On each flank of a walking toy one gear takes the output's torque to two neighbours. Please design that gear; the same piece should serve both flanks, with its teeth in line from side to side, and a child must be able to push it on and pull it off with 15 to 35 N.

It sits on a hexagon plug, 4.4 mm across flats at its root and 4.0 mm long, above a shoulder. The plug's flats have 0.6° of draft each, which leaves 4.32 mm at its tip. From that shoulder outward:

- A 24-tooth gear at 18.55 mm has its teeth from 0.7 to 4.9 mm and turns at half speed.
- A 12-tooth gear at 12.55 mm has its teeth from 1.1 to 4.9 mm and turns at equal speed.
- Both have flanges over our gear at 4.9 mm and can rock, so stay 0.8 mm below them.

Mating teeth are module 1, 20°, shift +0.3. Torque is 5 mN·m running and 7.8 blocked, at 57 rpm, dry and dusty. 200,000 a year.

Equal speed with the 12-tooth neighbour fixes 12 teeth, and the same shift of +0.3 suits both distances. The tooth load is only 7.8 / 6 = 1.3 N, so acetal is chosen for running dry.

The width is 4.0 mm, the plug's full length. That leaves 0.9 mm to the flanges and still meshes over 2.9 mm with the narrower engagement.

A plain hexagon hole would grip on six whole flats, and a hundredth in the mould would decide between loose and stuck. I let it grip on three ribs, 1.6 wide and 0.03 tight, which are easy to trim in the tool. The socket's corners are rounded and stay clear of the plug.

A tooth space stands over each corner of the hexagon. The pattern is then the same when the gear is turned over for the other flank, and the two sides stay in line. The gate lies in a dimple 0.4 deep on the shoulder side.

CAD program (build123d, mm):

```python
"""Small gear."""

import math
from functools import cache
from build123d import *

RIB_DRAFT = 0.6
GRIP = 0.03  # the kit's push fits are so much tight: 15 to 35 N on or off, so that hands part them for its other builds
RIB, RIB_HEIGHT, SOCKET_CORNER = 1.6, 0.06, 0.4  # a socket grips on ribs only, and its round corners stay clear
LEAD = 0.3  # lead-in chamfers
HEX, HEX_LENGTH = 4.4, 3.6  # the kit's hexagon plug, across flats, and its usual length; the plug under this gear is 4.0 long
PRESSURE_ANGLE = math.radians(20)
MODULE, SHIFT, BACKLASH = 1.0, 0.3, 0.1
SMALL_TEETH = 12
SMALL_WIDTH = 4.0
GATE_DIMPLE, GATE_DEPTH, HUB_GATE, WEB_GATE = 1.4, 0.4, 1.6, 3.9  # a gate's scar lies sunk, at these radii, clear of what runs
HUB_GATE_DEPTH = 0.6  # deeper in a hub's end, which is a thrust face


def polar(origin, distance, angle):
    return (origin[0] + distance * math.cos(math.radians(angle)), origin[1] + distance * math.sin(math.radians(angle)))


ON_FLOOR = (Align.CENTER, Align.CENTER, Align.MIN)
HANGING = (Align.CENTER, Align.CENTER, Align.MAX)


@cache
def gear_outline(module, teeth, shift, backlash, first_tooth=0.0):
    """Involute spur teeth, pressure angle 20 degrees."""
    pitch = module * teeth / 2
    base, root, tip = pitch * math.cos(PRESSURE_ANGLE), pitch - module * (1.25 - shift), pitch + module * (1 + shift)

    def flank(r, side):
        roll = math.acos(min(base / r, 1))
        half = (math.pi / 2 + 2 * shift * math.tan(PRESSURE_ANGLE) - backlash / module) / teeth
        return polar((0, 0), r, side * math.degrees(half + math.tan(PRESSURE_ANGLE) - PRESSURE_ANGLE - math.tan(roll) + roll))

    foot = max(base, root - 0.05)
    with BuildSketch() as tooth:
        with BuildLine():
            for side in (1, -1):
                ThreePointArc(flank(foot, side), flank(0.6 * foot + 0.4 * tip, side), flank(tip, side))
            Line(flank(tip, 1), flank(tip, -1))
            Polyline(flank(foot, 1), flank(root - 0.3, 1), flank(root - 0.3, -1), flank(foot, -1))
        make_face()
    with BuildSketch() as gear:
        Circle(root)
        with PolarLocations(0, teeth, first_tooth):
            add(tooth.sketch)
    return gear.sketch


@cache
def hex_socket(depth=HEX_LENGTH + 0.3):
    """The room of the kit's hexagon socket, from its mouth at z = 0 along -Z, corners on X; every other flat has a rib."""
    with BuildPart() as socket:
        with BuildSketch() as mouth:
            RegularPolygon(HEX / 2 + RIB_HEIGHT, 6, major_radius=False)
            fillet(mouth.vertices(), SOCKET_CORNER)
        extrude(amount=-depth, taper=RIB_DRAFT)
        with PolarLocations(HEX / 2, 3, 30):
            Box(1, RIB, depth, align=HANGING, mode=Mode.SUBTRACT)
        with BuildSketch():
            RegularPolygon((HEX - GRIP) / 2, 6, major_radius=False)
        extrude(amount=-depth, taper=RIB_DRAFT)
        with BuildSketch():
            RegularPolygon(HEX / 2 + LEAD, 6, major_radius=False)
        extrude(amount=-2 * LEAD, taper=45)
    return socket.part


@cache
def post(at, radius, root_z, tip_z, draft=RIB_DRAFT):
    """A drafted round post with that radius at its tip."""
    radii = (radius + abs(tip_z - root_z) * math.tan(math.radians(draft)), radius)
    with BuildPart() as cone:
        with Locations((*at, min(root_z, tip_z))):
            Cone(*(radii if tip_z > root_z else radii[::-1]), abs(tip_z - root_z), align=ON_FLOOR)
    return cone.part


def gate_dimple(hub=0.0):
    """The room of the recess round a gear's gate: in the end of its hub, or else in its back, at z = 0."""
    return post((0, HUB_GATE if hub else WEB_GATE), GATE_DIMPLE / 2 - 0.1, -hub, HUB_GATE_DEPTH - hub if hub else GATE_DEPTH, 15)


with BuildPart() as gear:
    extrude(gear_outline(MODULE, SMALL_TEETH, SHIFT, BACKLASH, first_tooth=180 / SMALL_TEETH), SMALL_WIDTH)
    with Locations(Rot(180, 0, 0)):
        add(hex_socket(SMALL_WIDTH), mode=Mode.SUBTRACT)
    add(gate_dimple(), mode=Mode.SUBTRACT)

result = gear.part
```
